A servo's lead leaves its case through a notch, and we need the piece that seals it. The lead is a flat ribbon of three round cores, each 1.5 mm, side by side.

Datum: the outer face of the 1.6 mm aluminium wall, and the notch's open lower edge. The notch is 3 mm high and 7 mm wide, flared to 8.6 mm over the outermost 0.8 mm. The bottom cover's seal closes it from below. The ribbon's centre is 1.5 mm above the lower edge. Nothing may stand out from the wall, since the case drops through a close opening. Inside, a circuit board lies 5.6 mm above the lower edge.

Mud, spray and petrol reach it. A tie round the ribbon takes any pull on the lead. It lies against this piece's inner face, 2.6 mm in from the wall's outer face, so the pull passes through the piece to the wall. Quantity: 10,000 a year.

Petrol rules out natural rubber, so this is nitrile, compression moulded with a blade that forms the lead's slot.

The body copies the notch but is 0.25 mm larger on each side and on top, so it is squeezed when the bottom cover closes. Rubber keeps its volume: a body that ended level with the wall would bring 41.1 mm³ into a notch of 35.5 mm³, and the cores would push aside 1.4 mm³ more. Over the outer face's 20.5 mm² that is a bulge of up to 0.34 mm, where nothing may stand out. The body therefore starts 0.4 mm inside the wall's outer face. It is still 5.1 mm³ too much for the notch behind its own face, cores included; over that face's 18.1 mm² this is a bulge of up to 0.28 mm, which stays inside the wall. The other half of the flare still stops it from being pushed in.

It is held both ways without glue. The flare stops it from being pushed in, and a flange behind the wall, 1 mm thick and 9 mm wide, stops it from being drawn out. The flange rises 4 mm above the lower edge, clear of the board. It also carries the tie's pull to the wall, which it laps by 1 mm at each side and on top.

A plain oval slot would leave leak paths in the valleys between the cores. The slot therefore has three round lobes of 1.3 mm, each 0.2 mm smaller than its core, joined by a web 0.8 mm high.

The model, in CadQuery:

```python
"""Grommet. Drawn at its free size, along x from the outside of the case; the lead's centre is at z = 0."""

import cadquery as cq

CASE_LOW_Z = 5
CASE_WALL = 1.6
LEAD_Z, CORE_D = 6.5, 1.5
NOTCH_W, NOTCH_H, NOTCH_FLARE, FLANGE, FLANGE_T, GROMMET_GRIP, LEAD_GRIP, LEAD_WEB = 7, 3, 0.8, 1, 1, 0.25, 0.2, 0.8
SET_BACK = 0.4  # from the wall's outer face to the body's: room for the squeezed rubber to bulge


def notch(z, grow=0):
    """The grommet's notch through the end wall, from its outside; the flare keeps the grommet from being pushed in."""
    half = NOTCH_W / 2 + grow
    side = [(0, half + NOTCH_FLARE), (-NOTCH_FLARE, half), (-CASE_WALL, half)]
    return (
        cq.Workplane("XY", origin=(0, 0, z))
        .polyline(side + [(x, -y) for x, y in reversed(side)])
        .close()
    )


def lead_slot(depth):
    """The grommet's hole: three lobes that grip the ribbon's cores."""
    web = cq.Workplane("YZ").rect(2 * CORE_D, LEAD_WEB).extrude(-depth)
    return (
        cq.Workplane("YZ")
        .rarray(CORE_D, 1, 3, 1)
        .circle((CORE_D - LEAD_GRIP) / 2)
        .extrude(-depth)
        .union(web)
    )


low = CASE_LOW_Z - LEAD_Z
flange = cq.Workplane("XY", origin=(-CASE_WALL - FLANGE_T, 0, low)).box(
    FLANGE_T, NOTCH_W + 2 * FLANGE, NOTCH_H + FLANGE, centered=(False, True, False)
)
outside = cq.Workplane("XY", origin=(-SET_BACK, 0, 0)).box(
    CASE_WALL, 2 * NOTCH_W, 3 * NOTCH_H, centered=(False, True, True)
)

result = (
    notch(low, GROMMET_GRIP)
    .extrude(NOTCH_H + GROMMET_GRIP)
    .union(flange)
    .cut(outside)
    .cut(lead_slot(CASE_WALL + FLANGE_T))
)
```
